Forty thousand of these are needed a year, two for each small toy robot: the gripping surface of a wheel that looks like the end of a ball.

Measure from the ball's centre, outward along the wheel's axis, in mm. The axis points down and outward, 35° from vertical, and the centre rides 9.1 above the floor.

- Hub: polypropylene. Flange 9.4 across, from 5.5 to 6.4, with six 1.1 holes on a 3.35 radius; a 5 mm nose reaches 7.9. Six thrust feet stand behind the flange, to 4.5.
- Housing: a ball of radius 8.7, cut off at 5.7. Its recess is 10 across at 4.5 and flares outward at 36°. Don't rub on it.

The wheel carries 0.5 N in use and 42 N in a load test. It must grip card and table tops, and a child must not be able to peel anything off.

Grip and a hold that small fingers can't undo decide this piece. I take a SEBS-based TPE of 60 Shore A, in a grade that bonds to polypropylene, and mould it over the hub. It also flows through the flange's six holes and closes behind it, so it is keyed as well as bonded.

The body continues the housing's 8.7 mm ball. Eighteen ribs run along its meridians, about 0.6 mm wide where they leave the ball and 0.3 mm at the crest. The crests follow an 8.2 mm radius whose centre is shifted 1.1 mm outward. At 35° from the axis, where the floor touches, they stand 0.4 mm proud of the ball and roll on a radius of 8.2 × sin 35° = 4.7 mm.

The ball part ends at 6 mm, 0.3 mm clear of the housing. The neck behind the flange tapers at 35° with the recess and stops 0.3 mm short of the thrust face.

The model, in build123d:

```python
"""Tread. Moulded over the hub: it bonds to the PP, and closes round the flange through its holes."""

from functools import cache
from math import atan2, degrees, radians, tan
from build123d import *

DRAFT = 0.6
LEAD = 0.3  # lead-in of bores, seats and spigots
BALL_R = 8.7
LEAN = 35  # of the wheel's axis from the vertical
WHEEL_BACK = 6
POD_FLOOR = 3.1
THRUST_Z = 4.5
JOURNAL_D = 5.4
TREAD_RIBS, TREAD_RIB_ROOT, TREAD_RIB_TIP, TREAD_RIB_H = 18, 0.8, 0.3, 0.7
TREAD_RIB_R, TREAD_RIB_SHIFT, TREAD_RIB_FROM = 8.2, 1.1, 19  # the crest's radius, its centre's shift along the axis, its start from the pole
TREAD_NECK_D = 9.7
HUB_D, HUB_FROM, HUB_TO, HUB_BORE_END = 5, -0.5, 7.9, 7.1
HUB_FLANGE_D, HUB_FLANGE_Z, HUB_FLANGE_T = 9.4, 5.5, 0.9
HUB_HOLES, HUB_HOLE_D, HUB_HOLE_R, HUB_FOOT = 6, 1.1, 3.35, (4.3, 1.1)  # a thrust foot, radius and width, between each two holes
HUB_PLAY = 0.05  # the shaft slides in: its flat drives the wheel, and no thrust reaches the gearbox
RING_T = 0.25
RING_CONE = 0.55
WHEEL_END_PLAY = 0.2
SHAFT_D = 3
SHAFT_FLAT = 2.5
RING_Z = POD_FLOOR - WHEEL_END_PLAY
ON_FLOOR = (Align.CENTER, Align.CENTER, Align.MIN)


def lean_out(height, angle=DRAFT):
    return abs(height) * tan(radians(angle))


def turned(*points):
    """A body of revolution about z, from (r, z) corners."""
    with BuildPart() as body:
        with BuildSketch(Plane.XZ):
            Polygon(*points, align=None)
        revolve(axis=Axis.Z)
    return body.part


def peg(d, tip, root, lead=0, draft=DRAFT):
    """A drafted boss or core pin, d across at its tip."""
    nose = [(d / 2 - lead, tip), (d / 2, tip + (lead if root > tip else -lead))] if lead else [(d / 2, tip)]
    return turned((0, tip), *nose, (d / 2 + lean_out(root - tip, draft), root), (0, root))


@cache
def make_hub():
    """Along z from the ball's centre; it runs in the pod, and its bore is that of an N20's 3 mm D shaft."""
    bore_d, flange_top = SHAFT_D + HUB_PLAY, HUB_FLANGE_Z + HUB_FLANGE_T
    shoulder_z = RING_Z - RING_CONE + RING_T / 2
    with BuildPart() as hub:
        # flange, with the holes that the tread locks through
        with BuildSketch(Plane.XY.offset(HUB_FLANGE_Z)):
            Circle(HUB_FLANGE_D / 2)
            with PolarLocations(HUB_HOLE_R, HUB_HOLES):
                Circle(HUB_HOLE_D / 2, mode=Mode.SUBTRACT)
        extrude(amount=HUB_FLANGE_T)
        # thrust feet
        with BuildSketch(Plane.XY.offset(THRUST_Z)):
            with PolarLocations(HUB_FOOT[0] / 2, HUB_HOLES, 180 / HUB_HOLES):
                RectangleRounded(*HUB_FOOT, LEAD)
        extrude(amount=HUB_FLANGE_Z - THRUST_Z)
        # the ring's seat, the journal, the nose
        add(peg(HUB_D - 2 * lean_out(shoulder_z - HUB_FROM), HUB_FROM, shoulder_z, LEAD))
        add(peg(JOURNAL_D - 2 * lean_out(HUB_FLANGE_Z - shoulder_z), shoulder_z, HUB_FLANGE_Z))
        add(peg(HUB_D, HUB_TO, flange_top, 2 * LEAD))
        with BuildSketch(Plane.XY.offset(HUB_FROM)):
            Circle(bore_d / 2)
            with Locations((0, SHAFT_FLAT - SHAFT_D / 2 + HUB_PLAY / 2)):
                Rectangle(SHAFT_D, SHAFT_D, align=(Align.CENTER, Align.MIN), mode=Mode.SUBTRACT)
        extrude(amount=HUB_BORE_END - HUB_FROM, mode=Mode.SUBTRACT)
        with Locations((0, 0, HUB_FROM)):
            Cone(bore_d / 2 + LEAD / 2, bore_d / 2 - 2.5 * LEAD, 3 * LEAD, align=ON_FLOOR, mode=Mode.SUBTRACT)
    return hub.part


def tread_rib():
    """One rib, along a meridian of the ball."""
    with BuildPart() as rib:
        with BuildSketch(Plane.YZ.rotated((0, TREAD_RIB_FROM, 0))):
            with Locations((0, TREAD_RIB_R)):
                Trapezoid(TREAD_RIB_ROOT, TREAD_RIB_H, degrees(atan2(2 * TREAD_RIB_H, TREAD_RIB_ROOT - TREAD_RIB_TIP)), align=(Align.CENTER, Align.MAX))
        revolve(axis=Axis.Y, revolution_arc=45)
    return rib.part


with BuildPart() as tread:
    Sphere(BALL_R, arc_size1=0, align=None)
    with Locations((0, 0, TREAD_RIB_SHIFT)):
        with PolarLocations(0, TREAD_RIBS, 90):
            add(tread_rib())
    split(bisect_by=Plane.XY.offset(WHEEL_BACK))
    add(peg(TREAD_NECK_D, THRUST_Z + LEAD, WHEEL_BACK, draft=LEAN))
    add(make_hub(), mode=Mode.SUBTRACT)
    with Locations((0, 0, HUB_FROM)):
        Cylinder(SHAFT_D / 2 + LEAD, HUB_TO - HUB_FROM - LEAD, align=ON_FLOOR, mode=Mode.SUBTRACT)

result = tread.part
```
